This part is the shoulder frame of a table-top humanoid robot, 500 a year for dry classrooms, and it holds two servos whose shafts share one line across the body and can each react 1.67 N m when an arm is blocked. Measured from the middle of that line, the output lids face outward at 55.5 mm, each with a boss 11.5 mm across and 1.5 high and M2 threads 18.5 mm below the shaft, 7 to either side, and 25.5 mm below it; each case is 20 mm deep and rises 10 above the shaft. Flat torso plates lie 19 mm ahead and behind, held by M2.5 screws 45 mm out and 24.5 below; M2.5 posts stand in front 33.5 mm out and 11.5 above, and behind at 47 left and 11 right, 14.5 above; a neck bracket sits 24 above on M2.5 screws at 47 out and 10 fore and aft, and the front stays open for 45 mm behind a neckline.

The frame has to tie two servos, two plates and the neck together, so I fold it from one blank of 1 mm aluminium 5052-H32, laser-cut and bent. It is 113 mm wide, 38 deep and 54 high.

The side walls lie on the output lids. A 13 mm bore clears the boss, and three screws take the torque. At 1.67 N m the most loaded screw carries about 94 N, which is 47 MPa of bearing pressure on 1 x 2 mm of sheet.

Lips 18 mm deep along the top, and a tab at each lower corner of the walls, lie flat against the torso plates. The tabs tie the free ends of the walls near the lowest servo screw, so the plates close the frame into a box.

Sheet of 1 mm is too thin to tap, so twelve 4.2 mm holes take clinch nuts. The front lip is split by a 56 mm gap that runs back into the top and leaves the neckline open.

CAD program (CadQuery, mm):

```python
"""Yoke, drawn upside down. The top's outer face is z = 0; z points down, y to the robot's front and x to its left, and the shafts' line lies at z = 24. Heights in the constants are over the floor. The side walls carry the shoulder servos; lips and tabs take the plates."""

import cadquery as cq

T = 1
BEND_R = 1
SETBACK = T + BEND_R  # from the outer face of a square flange to where its bend starts
CORNER_R = 1.5
M2_HOLE = 2.4
CLINCH_HOLE = 4.2
SERVO_HALF = 19
ROW = 7
MID = 18.5
FAR = 25.5
DIAMOND = [(MID, -ROW), (MID, ROW), (FAR, 0)]
TORSO_HALF, TORSO_TOP, SHOULDER_Z = 56.5, 301, 277
YOKE_BOTTOM, YOKE_LIP_H, YOKE_LIP_L, YOKE_BORE = 247, 18, 106, 13
TAB_H, TAB_L, TAB_X = 11, 17, 45
TAB_Z = YOKE_BOTTOM + TAB_H / 2
THROAT_HALF = 28
THROAT_BACK = 6
DECK_SCREWS = (47, 10)
CHEST_SCREWS = (33.5, 288.5)
PI_HOLES = (58, 49)
PI_X, PI_Z = 18, 267  # middle of the four screw holes of the computer that the rear posts carry; it sits to the left, so that the right arm swings past a USB plug 35 mm long in its right end


def channel(length, width, height):
    """A sheet along x with both long sides folded up."""
    inside = (
        cq.Workplane("XY", origin=(0, 0, T))
        .box(length, width - 2 * T, height, centered=(True, True, False))
        .edges("|X and <Z")
        .fillet(BEND_R)
    )
    return (
        cq.Workplane("XY")
        .box(length, width, height, centered=(True, True, False))
        .edges("|X and <Z")
        .fillet(SETBACK)
        .cut(inside)
    )


def holes(plane, points, diameter, depth, both=False):
    return cq.Workplane(plane).pushPoints(points).circle(diameter / 2).extrude(depth, both=both)


def mirrored(points):
    return [(s * x, y) for x, y in points for s in (-1, 1)]


deep = SERVO_HALF - SETBACK
axis = TORSO_TOP - SHOULDER_Z
tab_z = TORSO_TOP - TAB_Z

# the deck with its side walls, and the lips at front and rear
walls = channel(2 * deep, 2 * TORSO_HALF, TORSO_TOP - YOKE_BOTTOM).rotate((0, 0, 0), (0, 0, 1), 90)
lips = channel(YOKE_LIP_L, 2 * SERVO_HALF, YOKE_LIP_H)

# the tabs, folded inwards from the side walls
tabs_inside = (
    cq.Workplane("XY")
    .box(2 * (TORSO_HALF - T), 2 * (SERVO_HALF - T), TAB_H)
    .edges("|Z")
    .fillet(BEND_R)
)
tabs = (
    cq.Workplane("XY")
    .box(2 * TORSO_HALF, 2 * SERVO_HALF, TAB_H)
    .edges("|Z")
    .fillet(SETBACK)
    .cut(tabs_inside)
    .cut(cq.Workplane("XY").box(2 * (TORSO_HALF - TAB_L), 2 * SERVO_HALF, TAB_H))
    .translate((0, 0, tab_z))
)

throat = (
    cq.Workplane("XY", origin=(0, deep - THROAT_BACK, 0))
    .box(2 * THROAT_HALF, 2 * deep, YOKE_LIP_H, centered=(True, True, False))
    .edges("|Z")
    .fillet(4)
)

# the free corners of lips and tabs are the only edges along y as short as the sheet is thick
yoke = (
    walls.union(lips)
    .union(tabs)
    .cut(throat)
    .edges("|Y")
    .filter(lambda e: e.Length() < 2 * T)
    .fillet(CORNER_R)
)

deck_screws = mirrored([(DECK_SCREWS[0], s * DECK_SCREWS[1]) for s in (-1, 1)])
chest_screws = mirrored([(CHEST_SCREWS[0], TORSO_TOP - CHEST_SCREWS[1])])
pi_posts = [(PI_X + s * PI_HOLES[0] / 2, TORSO_TOP - PI_Z - PI_HOLES[1] / 2) for s in (-1, 1)]

yoke = (
    yoke.cut(holes("XY", deck_screws, CLINCH_HOLE, T))
    .cut(holes("XZ", chest_screws, CLINCH_HOLE, -SERVO_HALF))
    .cut(holes("XZ", pi_posts, CLINCH_HOLE, SERVO_HALF))
    .cut(holes("XZ", mirrored([(TAB_X, tab_z)]), CLINCH_HOLE, SERVO_HALF, both=True))
    .cut(holes("YZ", [(0, axis)], YOKE_BORE, TORSO_HALF, both=True))
    .cut(holes("YZ", [(w, axis + u) for u, w in DIAMOND], M2_HOLE, TORSO_HALF, both=True))
)

result = yoke
```
